Design the hand knob for a tripod's pole clamp. It is permanently fixed to the end of a steel M10 screw, which gives you its last 14 mm, knurled. A groove there, 8 mm in diameter, runs from 5.5 to 8 mm from the screw's end.

A gloved or wet hand must put 2 N m on it without a tool. The folded legs leave 45 mm of free space around the screw's axis, fingers included. When the clamp is run fully in, the knob comes to rest against the head's flat face, exactly where the 14 mm begin, and this has to stop the screw. It is used outdoors in frost, sun and mud. 1,500 a year.

Two newton metres on a 38 mm knob means 2/0.038 = 53 N from each side of the hand, which a glove can give, and 26 mm remain for the fingers. Twelve flutes, 1.2 mm deep, stop it from slipping.

I mould it in glass-filled polypropylene straight over the screw. The plastic fills the knurl, which carries the torque, and the groove, which holds it on. No fastener or glue is needed.

A solid knob would sink and cool slowly, so it is hollow from the back, with 3.5 mm in the top and in the rim, which thins to 2.3 mm behind the flutes. A 15 mm hub surrounds the 14 mm of screw and stands 3.5 mm beyond the rim, so the hub is what meets the head. The sides have 1° of draft, and the front edge is rounded to 3 mm for the palm.

CAD program (FreeCAD, mm):

```python
"""Knob. z = 0 is the rim's back edge; the hub meets the head at z = -3.5, and the screw ends at z = 10.5."""

from math import radians, tan

import FreeCAD as App
import Part
from FreeCAD import Vector

knob_d, knob_t = 38, 14
knob_len, knob_wall, knob_edge, hub_d = 17.5, 3.5, 3, 15
flutes, flute_r, flute_depth = 12, 3.5, 1.2
clamp_d = 10
anchor_d, anchor_w, anchor_at = 8, 2.5, 8  # groove that keys the knob
stud_len = knob_len - knob_wall
end_chamfer = 0.7


def lean(length, angle=0.5):
    """How far a face at that angle falls back."""
    return length * tan(radians(angle))


origin, axis = Vector(0, 0, 0), Vector(0, 0, 1)
r, hollow, hub_end = knob_d / 2, knob_t - knob_wall, knob_t - knob_len
top = (r - lean(knob_t, 1), knob_t)
roots = (hub_d / 2, hollow), (r - knob_wall - lean(hollow, 1), hollow)

points = [(0, hub_end), (hub_d / 2 - lean(stud_len, 1), hub_end), *roots, (r - knob_wall, 0), (r, 0), top, (0, knob_t)]
profile = Part.makePolygon([Vector(x, 0, z) for x, z in points + points[:1]])
knob = Part.Face(profile).revolve(origin, axis, 360)

rim = [e for e in knob.Edges if e.CenterOfMass.distanceToPoint(Vector(0, 0, knob_t)) < 0.1]
knob = knob.makeFillet(knob_edge, rim)
# Both circles at the roots are centred on the axis
root_edges = [e for e in knob.Edges if e.CenterOfMass.distanceToPoint(Vector(0, 0, hollow)) < 0.1]
knob = knob.makeFillet(1, root_edges)

flute = Part.makeCone(flute_r, flute_r + lean(knob_t, 1), knob_t, Vector(r + flute_r - flute_depth, 0, 0))
knob = knob.cut([flute.rotated(origin, axis, (i + 0.5) * 360 / flutes) for i in range(flutes)])

# Knurled where the knob is moulded over it and drawn plain
stud = Part.makeCylinder(clamp_d / 2, stud_len, Vector(0, 0, hub_end))
stud_edge = [e for e in stud.Edges if e.CenterOfMass.distanceToPoint(Vector(0, 0, hollow)) < 0.1]
stud = stud.makeChamfer(end_chamfer, stud_edge)

anchor_base = Vector(0, 0, hollow - anchor_at)
anchor = Part.makeCylinder(clamp_d / 2, anchor_w, anchor_base).cut(
    Part.makeCylinder(anchor_d / 2, anchor_w, anchor_base)
)

result = knob.cut(stud.cut(anchor))
Part.show(result)
```
